Needed: 150 shafts a year that join a small gearmotor to the worm of a crawler's camera lift. All stations run aft from the front of the front bearing.

- Worm: 8 mm bore, from -24.5 to 0, where its hub touches the bearing's inner ring. A 2 mm cross pin at -6 holds it. The gear meshes above it at -18, 8 mm off the axis.
- Bearings: 10 mm bore, 6 wide, at 0 and 18.5. Their housing holds the outer rings against being pushed towards each other.
- Motor: a 4 mm shaft with a flat comes in from behind and ends at 13.5. An M3 grub screw at 15 grips it.
- The motor's plate starts at 26.
- Loads: 0.5 N m; 480 N of thrust either way; 175 N away from the gear.

The worm overhangs its bearings, so bending decides. At the pin hole the thrust gives 480 x 8 and the side force 175 x 12, some 5.9 N m together. On an 8 mm shaft with a 2 mm hole that is about 205 MPa, so I turn it from tempered 42CrMo4, which needs no hardening afterwards.

The front 8 mm part carries the worm. The step to 10 mm lies 0.2 mm inside the front bearing, so the worm's hub presses on the ring, not on the step. Thrust aft goes that way. Thrust forward goes through a 12 mm collar behind the rear bearing, so each bearing takes one direction.

The rear end is reamed 4 mm for the motor's shaft, 13 mm deep, which leaves 0.8 mm beyond its tip. The collar ends at 25.7, clear of the plate.

The part in OpenSCAD (millimetres):

```openscad
// Worm shaft. z runs aft and y down, so DOWN drills forward and FORE upward.
// The front of the front bearing is at z = 68. The gearmotor's shaft goes into the rear end.

$fn = 96;
eps = 0.01;

DOWN = [180, 0, 0];
FORE = [90, 0, 0];
LEAD_IN = 0.4;
WORM_BEARING = [10, 22, 6];
WORM_BORE = 8;
WORM_FRONT = 43.5;
WORM_PIN = 62;
CARRIER_FRONT = 68;
CARRIER_REAR = 94;
WORM_REAR_BEARING = 86.5;
COUPLING_SCREW = 83;
LIFT_SHAFT_L = 15;

collar = WORM_REAR_BEARING + WORM_BEARING[2];
end = CARRIER_REAR - 0.3;
step = CARRIER_FRONT + 0.2;
nose = WORM_BORE / 2;
journal = WORM_BEARING[0] / 2;
end_chamfer = 0.2;

// A hole from mouth along way; lead is the 90 degree countersink at the mouth.
module drill(mouth, way, diameter, depth, lead = 0) {
    translate(mouth)
        rotate(way)
            rotate_extrude()
                polygon([
                    [0, -eps],
                    [diameter / 2 + lead + eps, -eps],
                    [diameter / 2, lead],
                    [diameter / 2, depth],
                    [0, depth]
                ]);
}

// Half the turned section, (radius, station) a corner.
module section() {
    polygon([
        [0, WORM_FRONT],
        [nose - LEAD_IN, WORM_FRONT],
        [nose, WORM_FRONT + LEAD_IN],
        [nose, step],
        [journal - LEAD_IN, step],
        [journal, step + LEAD_IN],
        [journal, collar],
        [6, collar],
        [6, end - end_chamfer],
        [6 - end_chamfer, end],
        [0, end]
    ]);
}

difference() {
    rotate_extrude() section();
    drill([0, 0, end], DOWN, 4, LIFT_SHAFT_L - 2, lead = 0.3);
    drill([0, 6, COUPLING_SCREW], FORE, 3, 5.2);
    drill([0, 5, WORM_PIN], FORE, 2, 10);
}
```
